Top cover of a 20 g quadcopter: seats four motors, shows lights, fends slow touches off the blades. Stay within 150 mm span. 200,000 a year; moulds without slides preferred.

Datum: centre of the joint with the lower shell, nose +x, arms (r) at 45°.

- Motors, r 38.5: 6 mm can, 0.4 mm bevelled shoulder 3.2 up, pushed up with 1 N.
- Propellers: 45 mm across; hubs (3.8 mm) from 4.9 up, blades from 7.6.
- Lower shell: spigots 7.6 mm, 0.8 high, round the motors; waist lip 0.5 high, 0.9 inside the edge; jaws 1.1 apart, r 28.3 to 33.
- Board: top 0.8 up; pegs 1.1 mm, 2.6 high, at (2, ±8.8), carry 1 mm O-rings to squeeze by a quarter.
- Screws, 1.2 mm, reach 2.6 up at r 44.2 and (−4.5, ±11.3).
- Light pieces: two strips per arm, r 17.3 to 27.5, clipped to 0.9 mm on the centre line.
- Supply leads: tail, y −4.7.

One ABS moulding does all of this: it is stiff, takes a gloss and needs no slide if the parting climbs to the middle of each guard. The wall is 0.9 mm.

Each motor cap has a 45° cone that matches the can's bevel, so the upward push centres the motor. Its 4.6 mm hole clears the 3.8 mm hub. Below the cone, a 7.8 mm bore takes the spigot with 0.1 mm a side.

A 0.9 mm rib runs under each arm's deck. It stiffens the arm where the light openings weaken it, holds the light piece and enters the jaws.

Two bosses end 0.75 mm above the board and squeeze the 1 mm O-rings by a quarter. The screws form their own thread in 0.95 mm pilots, 3.2 mm deep. A pad at the tail presses on the supply leads.

The guard rods taper from 1.35 to 1 mm. In plan they pass 4.6 mm outside the blade tips at the middle and 3.5 mm at the end balls. They suit a slow touch, not a crash.

The model, in build123d:

```python
"""Upper shell, nose along +X. z = 0 is the floor the quadcopter stands on; the brief's datum, the joint, is at z = SEAM."""

import functools
import math
from itertools import accumulate
from build123d import *

ARM = 38.5  # centre to rotor axis
ROTORS = {"front left": (45, -1, 89), "rear left": (135, 1, 88), "rear right": (225, -1, 91), "front right": (315, 1, 92)}
ARM_ANGLES = [angle for angle, _, _ in ROTORS.values()]
SEAM = 13  # the shells meet here
DRAFT = 1
LEAD_IN = 0.3
WALL = 0.9
SKIRT = 0.5  # upright band between the seam and the bevelled flank
ARM_ROWS = [(17.5, 5.5, 2.2, 16.2), (22, 4, 1.4, 15.8), (27.5, 3.4, 1.2, 15.4), (33, 3.2, 1.2, 15.2), (44, 3.2, 1.2, 15.2)]
NOSE_WAIST, SIDE_WAIST, TAIL_WAIST = (15.2, 12.4), (13.3, 10.9), (14.7, 12.3)  # centre to the seam and to the crease, between two arms
WAISTS = (NOSE_WAIST, SIDE_WAIST, TAIL_WAIST, SIDE_WAIST)
DECK_CROWN, DECK_WAIST = 17.2, 16.8
CREASE_R = 1.2
CANOPY_Z, CANOPY_HALF, CANOPY_RISE = 14.5, 10.2, 5.5
CANOPY_PLAN = [(12.8, 0), (11.3, 4.4), (8.3, 7.4), (4, 9.5), (-1, CANOPY_HALF), (-7, 9.1), (-11, 6.8), (-12.6, 4.5), (-13.6, 0)]
PAD_RISE = 0.25
CENTRE_PAD = [(8.4, 0), (6, 2.3), (0, 2.8), (-7, 2.7), (-12.8, 2)]  # one edge, nose to tail
SIDE_PAD_INNER = [(5.9, 3.7), (0, 3.75), (-5, 3.9), (-8.2, 5.4)]
SIDE_PAD_OUTER = [(4.4, 5.7), (0, 6.7), (-4.5, 6.2)]
PANEL_RISE = 0.35
PANEL = [(7, 5.6), (10.2, 8.9), (7.6, 11.4), (7, 12.8)]  # front edge, canopy to flank
PANEL_WAIST = 12.1
COLLAR_RISE, CHEVRON_R, CHEVRON_SWEEP = 0.2, 30, 2.6
STUD_R, STUD_D, STUD_TOP, STUD_DIMPLE = 28.3, 1.7, 15.65, 0.7
RING_D, RING_TOP_D, RING_TOP = 9, 8.6, 15.8
CAP_D, CAP_FOOT, CAP_TOP, CAP_HOLE = 6.8, 16.4, 17.6, 4.6
CAP_PLAY = 0.3  # round the motor's can, which the cap's conical shoulder centres
LUG_R = 44.2
LUG_D = 3
LUG_NECK = 2.3
LUG_TOP = 16.7
SPINE_W, SPINE_FROM, SPINE_FULL = 0.9, 18.6, 21  # a rib between each arm's windows, down to the seam; its inner end is sloped
LAP_PLAY = 0.1  # on each side
SPIGOT_D, SPIGOT_H = 7.6, 0.8  # each leg enters its cap, which makes the arm's halves bend as one
LIP_INSET = 0.9
LIP_H = 0.5
LIP_LEAN = 0.2
LIP_END_R = 17.3
STALK_Z, STALK_BEND = 15.5, 50  # level as far as r = STALK_BEND
STALK_ROOT, STALK_END, STALK_EDGE = (2.3, 1.3), (1.5, 1.05), 0.4  # width and thickness, edge radius
BLEND, BLEND_TO = (2.7, 2), 47.6  # the stalk swells to this width and thickness inside the lug
WEB_FROM, WEB_END_W, WEB_T = 55.5, 5.2, 0.8
ROD_R, ROD_Z, ROD_D, ROD_END_D = 66.3, 21.8, 1.35, 1  # the rod's middle; it tapers toward the balls
BALL_R, BALL_S, BALL_Z, BALL_D = 57.1, 19.6, 24.2, 2
STRIP = [(17.3, 1.6), (26.6, 1.05), (27.5, 2.5), (20, 3), (18.5, 3.8), (17.4, 3.1)]
STRIP_CORNER = 0.5
STRIP_DRAFT = 1.5
PIPE_Z = 14.5
LEAD_Y = -4.7
LEAD_NOTCH_W = 2.6
LEAD_NOTCH_X = -12.8
POST_AT, POST_D = [(2, 8.8), (2, -8.8)], 2.6  # off centre, so the board fits nose forward only
PEG_D, PEG_TOP, PEG_PLAY = 1.1, 15.6, 0.2
WAIST_SCREW_AT = [(-4.5, 11.3), (-4.5, -11.3)]
BOSS_D = 2.6
FOOT_H = 1
FOOT_FLANGE_T = 0.7
MOTOR_Z = FOOT_H + FOOT_FLANGE_T
MOTOR_D = 6
MOTOR_L = 15
NOSE_H = 0.5
CAN_EDGE = 0.4
CAN_L = MOTOR_L - NOSE_H
BOARD_T = 0.8
ORING_CORD = 1
ORING_SQUEEZE = 0.25
SCREW_D = 1.2
PILOT_D = 0.95
PILOT_L = 3.2
PILOT_CONE = 0.6
ON_BASE = (Align.CENTER, Align.CENTER, Align.MIN)
ARM_PLANE = Plane.XZ.rotated((0, 0, ARM_ANGLES[0]))
BOARD_TOP = SEAM + BOARD_T
BOSS_Z = BOARD_TOP + ORING_CORD - ORING_SQUEEZE


def on_arms(r=0, z=0):
    """A place on each of the four arms, with X along the arm."""
    return [Rot(0, 0, angle) * Pos(r, 0, z) for angle in ARM_ANGLES]


def screw_places(z):
    """One screw at each pod's lug and one at each side of the waist."""
    return [*on_arms(LUG_R, z), *(Pos(x, y, z) for x, y in WAIST_SCREW_AT)]


def waist_bosses(width):
    """The plan of a boss round each waist screw, run out into the flank."""
    with BuildSketch() as plan:
        with Locations(*[(x, y + math.copysign(width / 2, y)) for x, y in WAIST_SCREW_AT]):
            SlotCenterToCenter(width, width, rotation=90)
    return plan.sketch


def turned(profile):
    """A solid of revolution about Z from (radius, z) corners."""
    with BuildPart() as solid:
        with BuildSketch(Plane.XZ):
            with BuildLine():
                Polyline(*profile, close=True)
            make_face()
        revolve(axis=Axis.Z)
    return solid.part


def flank_edge(waist, z=None, inset=0):
    """The concave curve between two arms, facing +X: at the seam, or where the bevel passes the height z."""
    def across(seam, crease, deck):
        return seam if z is None else seam + (crease - seam) * (z - SEAM - SKIRT) / (deck - SEAM - SKIRT)

    def spots(widths, middle):
        left = [Vector(row[0], -s).rotate(Axis.Z, 45) for row, s in zip(ARM_ROWS, widths)]
        return [*(Vector(p.X, -p.Y) for p in reversed(left)), Vector(middle, 0), *left]

    seam = spots([row[1] for row in ARM_ROWS], waist[0])
    steps = [0, *accumulate((b - a).length for a, b in zip(seam, seam[1:]))]
    return Edge.make_spline(spots([across(*row[1:]) - inset for row in ARM_ROWS], across(*waist, DECK_WAIST) - inset), parameters=steps)


def outline(inset=0, waists=WAISTS):
    """The X-shaped plan at the seam."""
    flanks = [flank_edge(waist, inset=inset).rotate(Axis.Z, 90 * k) for k, waist in enumerate(waists)]
    tips = [Edge.make_line(a @ 1, b @ 0) for a, b in zip(flanks, flanks[1:] + flanks[:1])]
    return Face(Wire(flanks + tips))


def bevel(waist, wall):
    """What the sloping flank takes off between two arms; with a wall, the flank's inner face."""
    shift = 0.75 * wall
    with BuildPart() as cutter:
        for z in (SEAM - 1, DECK_CROWN + 1):
            with BuildSketch(Plane.XY.offset(z - shift)):
                with BuildLine():
                    edge = flank_edge(waist, z, shift)
                    add(edge)
                    Polyline(edge @ 1, (2 * ARM, 0), edge @ 0)
                make_face()
        loft(ruled=True)
    return cutter.part


@functools.cache
def hull(wall=0, waists=WAISTS):
    """The crowned X of the upper shell as one solid; with a wall, the room inside it."""
    deck = [(0, DECK_CROWN), (SIDE_WAIST[1], DECK_WAIST), *((row[0], row[3]) for row in ARM_ROWS[:-1]), (ARM, ARM_ROWS[-1][3])]
    with BuildPart() as solid:
        with BuildSketch(ARM_PLANE):
            with BuildLine():
                top = Spline(*[(r, z - wall) for r, z in deck], tangents=[(1, 0), (1, 0)])
                Polyline(top @ 1, (ARM, SEAM), (0, SEAM), top @ 0)
            make_face()
        revolve(axis=Axis.Z)
        if wall <= 0:
            extrude(outline(wall, waists), amount=2 * DECK_CROWN, both=True, mode=Mode.INTERSECT)
        for k, waist in enumerate(waists):
            add(bevel(waist, wall), rotation=(0, 0, 90 * k), mode=Mode.SUBTRACT)
        if wall <= 0:
            crown = solid.faces().filter_by(GeomType.REVOLUTION).sort_by(Axis.Z)[-1]
            fillet(crown.edges().sort_by(SortBy.LENGTH)[-4:], CREASE_R - wall)
    return solid.part


@functools.cache
def canopy(wall=0):
    """The egg-shaped dome; with a wall, the room under it."""
    half = CANOPY_HALF - wall
    with BuildPart() as egg:
        with BuildSketch():
            with BuildLine():
                side = Spline(*[(x * (1 - wall / CANOPY_PLAN[0][0]), y * half / CANOPY_HALF) for x, y in CANOPY_PLAN], tangents=[(0, 1), (0, -1)], tangent_scalars=(1, 1))
                Line(side @ 1, side @ 0)
            make_face()
        revolve(axis=Axis.X, revolution_arc=180)
        scale(by=(1, 1, (CANOPY_RISE - wall) / half), about=(0, 0, 0))
    return egg.part.moved(Pos(0, 0, CANOPY_Z))


def mirrored(points):
    return [(x, -y) for x, y in points]


def canopy_pads():
    """Three raised stripes along the dome."""
    with BuildPart() as pads:
        with BuildSketch(Plane.XY.offset(DECK_WAIST - 1)):
            with BuildLine():
                Spline(*CENTRE_PAD)
                Spline(*mirrored(CENTRE_PAD))
                Line(CENTRE_PAD[-1], mirrored(CENTRE_PAD)[-1])
            make_face()
            with BuildLine():
                Spline(*SIDE_PAD_INNER)
                Spline(SIDE_PAD_INNER[0], *SIDE_PAD_OUTER, SIDE_PAD_INNER[-1])
            mirror(make_face(), about=Plane.XZ)
        extrude(amount=CANOPY_RISE)
        add(canopy(-PAD_RISE), mode=Mode.INTERSECT)
    return pads.part


def side_panels():
    """A raised panel on each side of the dome, folded over the crease."""
    rear = [(-x, y) for x, y in PANEL]
    with BuildPart() as panels:
        with BuildSketch(Plane.XY.offset(SEAM + SKIRT)):
            with BuildLine():
                Polyline(*reversed(rear), *PANEL)
                ThreePointArc(PANEL[-1], (0, PANEL_WAIST), rear[-1])
            mirror(make_face(), about=Plane.XZ)
        extrude(amount=CANOPY_RISE)
        add(hull().moved(Pos(0, 0, PANEL_RISE)), mode=Mode.INTERSECT)
    return panels.part


def collars():
    """Each arm steps up at a chevron before it meets its pod."""
    half = RING_D / 2
    with BuildPart() as collar:
        with BuildSketch(Plane.XY.offset(SEAM - 1)):
            with Locations(*on_arms()):
                Polygon((CHEVRON_R, 0), (CHEVRON_R + CHEVRON_SWEEP, -half), (ARM - 1, -half), (ARM - 1, half), (CHEVRON_R + CHEVRON_SWEEP, half), align=None)
        extrude(amount=CANOPY_RISE)
        add(hull(-COLLAR_RISE), mode=Mode.INTERSECT)
    return collar.part


def stalk_arc():
    """The rising part of a guard's stalk, in the arm's upright plane."""
    return Edge.make_tangent_arc((STALK_BEND, 0, STALK_Z), (1, 0, 0), (ROD_R, 0, ROD_Z))


@functools.cache
def guard():
    """Stalk, flared web, rod and balls of one guard."""
    rise = stalk_arc()
    stations = [Plane((r, 0, STALK_Z), (0, 1, 0), (1, 0, 0)) for r in (LUG_R + LUG_D / 4, (LUG_R + STALK_BEND) / 2)]
    stations += [Plane(rise @ (k / 6), (0, 1, 0), rise % (k / 6)) for k in range(7)]
    with BuildPart() as solid:
        for k, plane in enumerate(stations):
            slim = (k / (len(stations) - 1)) ** 2
            with BuildSketch(plane):
                RectangleRounded(*(a + (b - a) * slim for a, b in zip(STALK_ROOT, STALK_END)), STALK_EDGE)
        loft()
        for r, size in ((LUG_R, BLEND), (BLEND_TO, [side - 0.2 for side in STALK_ROOT])):
            with BuildSketch(Plane((r, 0, STALK_Z), (0, 1, 0), (1, 0, 0))):
                RectangleRounded(*size, STALK_EDGE)
        loft()
        with BuildPart() as web:
            with BuildSketch(stations[2]):
                Rectangle(2 * WEB_END_W, WEB_T)
            sweep(path=rise)
            with BuildSketch():
                with BuildLine():
                    Polyline((WEB_FROM, -STALK_END[0] / 2), (ROD_R - ROD_D / 4, -WEB_END_W / 2), (ROD_R - ROD_D / 4, WEB_END_W / 2), (WEB_FROM, STALK_END[0] / 2), close=True)
                make_face()
            extrude(amount=BALL_Z, mode=Mode.INTERSECT)
        balls = [(BALL_R, side * BALL_S, BALL_Z) for side in (-1, 1)]
        bow = Edge.make_three_point_arc(balls[0], (ROD_R, 0, ROD_Z), balls[1])
        for k in range(9):
            with BuildSketch(Plane(bow @ (k / 8), x_dir=bow.normal(), z_dir=bow % (k / 8))):
                Circle((ROD_END_D + (ROD_D - ROD_END_D) * math.sin(math.pi * k / 8) ** 2) / 2)
        loft()
        with Locations(*balls):
            Sphere(BALL_D / 2)
    return solid.part


def lug(z0, z1):
    """The screw lug on the outer side of a pod: a round boss on a narrower neck."""
    with BuildPart() as solid:
        with BuildSketch(Plane.XY.offset(z0)) as plan:
            with Locations((LUG_R, 0)):
                Circle(LUG_D / 2)
                Rectangle(LUG_R - ARM, LUG_NECK, align=(Align.MAX, Align.CENTER))
            fillet([v for v in plan.vertices() if ARM + MOTOR_D / 2 < v.X < LUG_R], LUG_D / 4)
        extrude(amount=z1 - z0)
    return solid.part


@functools.cache
def motor_cap():
    """The top of one pod: ring, stepped cap, screw lug and guard."""
    with BuildPart() as cap:
        with BuildSketch(Plane.XZ) as profile:
            with BuildLine():
                Polyline((0, SEAM), (RING_D / 2, SEAM), (RING_TOP_D / 2, RING_TOP), (CAP_D / 2 + 0.1, CAP_FOOT), (CAP_D / 2, CAP_TOP), (0, CAP_TOP), close=True)
            make_face()
            fillet([v for v in profile.vertices() if v.X > 0 and v.Y in (RING_TOP, CAP_TOP)], 0.35)
        revolve(axis=Axis.Z)
    with BuildPart() as solid:
        add(lug(SEAM, LUG_TOP))
        fillet(solid.edges().group_by(Axis.Z)[-1], 0.6)
        with Locations((ARM, 0)):
            add(cap.part)
        add(guard())
    return solid.part


@functools.cache
def upper_skin():
    """The upper shell's outside, solid."""
    with BuildPart() as skin:
        add(hull())
        add(side_panels())
        add(collars())
        add(canopy())
        add(canopy_pads())
        with Locations(*on_arms()):
            add(motor_cap())
        with Locations(*on_arms(STUD_R)):
            add(turned([(0, SEAM + 1), (STUD_D / 2, SEAM + 1), (STUD_D / 2, STUD_TOP - 0.15), (STUD_D / 2 - 0.15, STUD_TOP), (STUD_DIMPLE / 2 + 0.1, STUD_TOP), (STUD_DIMPLE / 2 - 0.1, STUD_TOP - 0.15), (0, STUD_TOP - 0.15)]))
    return skin.part


def strips(grow=0):
    """The two light strips of one arm, as upright bars that narrow toward the top."""
    with BuildPart() as bars:
        for z in (SEAM, DECK_CROWN):
            inset = (z - SEAM) * math.tan(math.radians(STRIP_DRAFT)) - grow
            with BuildSketch(Plane.XY.offset(z)) as plan:
                Polygon(*STRIP, align=None)
                if inset:
                    offset(amount=-inset, kind=Kind.INTERSECTION)
                fillet(plan.vertices(), STRIP_CORNER - inset)
        loft(ruled=True)
        mirror(about=Plane.XZ)
    return bars.part


def spine():
    """The rib under one arm's deck, with a lead-in along its edge."""
    half, root = SPINE_W / 2, SPINE_W / 2 + (DECK_CROWN - SEAM) * math.tan(math.radians(DRAFT / 2))
    side = [(half - LEAD_IN / 2, SEAM), (half, SEAM + LEAD_IN), (root, DECK_CROWN)]
    with BuildPart() as rib:
        with BuildSketch(Plane.YZ.offset(SPINE_FROM)):
            Polygon(*side, *((-s, z) for s, z in reversed(side)), align=None)
        extrude(amount=ARM - SPINE_FROM)
        with BuildSketch(Plane.XZ):
            Polygon((SPINE_FROM, SEAM), (SPINE_FULL, SEAM), (SPINE_FROM, PIPE_Z), align=None)
        extrude(amount=SPINE_W, both=True, mode=Mode.SUBTRACT)
    return rib.part


def waist_plug(play=0):
    """What the lip encloses above the seam; with play, the rebate for it."""
    with BuildPart() as solid:
        loft([Pos(0, 0, SEAM) * outline(LIP_INSET - 1.5 * play), Pos(0, 0, SEAM + LIP_H + play) * outline(LIP_INSET + LIP_LEAN - 1.5 * play)], ruled=True)
        Cylinder(LIP_END_R + 2 * play, 2 * SEAM, align=ON_BASE, mode=Mode.INTERSECT)
    return solid.part


@functools.cache
def upper_room():
    """All that is hollow in the upper shell: the room and rebate less spines, bosses and the leads' pad, then motor seats, window openings and pilot holes."""
    seat, shoulder = (MOTOR_D + CAP_PLAY) / 2, MOTOR_Z + CAN_L
    bore, bore_top = SPIGOT_D / 2 + LAP_PLAY, SEAM + SPIGOT_H + LAP_PLAY
    with BuildPart() as room:
        add(hull(WALL))
        add(canopy(WALL))
        add(waist_plug(LAP_PLAY))
        with Locations(*on_arms()):
            add(spine(), mode=Mode.SUBTRACT)
        with BuildSketch(Plane.XY.offset(SEAM)):
            add(waist_bosses(BOSS_D))
            with Locations((LEAD_NOTCH_X, LEAD_Y)):
                Rectangle(BOSS_D, LEAD_NOTCH_W, align=(Align.MAX, Align.CENTER))
        extrude(amount=DECK_CROWN - SEAM, mode=Mode.SUBTRACT)
        with Locations(*POST_AT):
            add(turned([(0, BOSS_Z), (POST_D / 2, BOSS_Z), (POST_D / 2 + 0.1, CANOPY_Z + CANOPY_RISE), (0, CANOPY_Z + CANOPY_RISE)]), mode=Mode.SUBTRACT)
            socket = (PEG_D + PEG_PLAY) / 2
            add(turned([(0, SEAM), (socket + 0.1, SEAM), (socket + 0.1, BOSS_Z), (socket, BOSS_Z + LEAD_IN), (socket, PEG_TOP + 0.4), (0, PEG_TOP + 0.4)]))
        with Locations(*on_arms(ARM)):
            add(turned([(0, SEAM), (bore + 0.02, SEAM), (bore, bore_top), (seat + LEAD_IN, bore_top), (seat + 0.03, bore_top + LEAD_IN), (seat, shoulder - CAN_EDGE - CAP_PLAY / 2),
                        (MOTOR_D / 2 - CAN_EDGE, shoulder), (CAP_HOLE / 2 + 0.05, shoulder), (CAP_HOLE / 2, CAP_TOP + 1), (0, CAP_TOP + 1)]))
        with Locations(*on_arms()):
            add(strips())
        with Locations(*screw_places(SEAM)):
            add(turned([(0, 0), (SCREW_D / 2, 0), (PILOT_D / 2, LEAD_IN), (PILOT_D / 2, PILOT_L - PILOT_CONE), (PILOT_D / 4, PILOT_L), (0, PILOT_L)]))
    return room.part


with BuildPart() as shell:
    add(upper_skin())
    add(upper_room(), mode=Mode.SUBTRACT)

result = shell.part
```
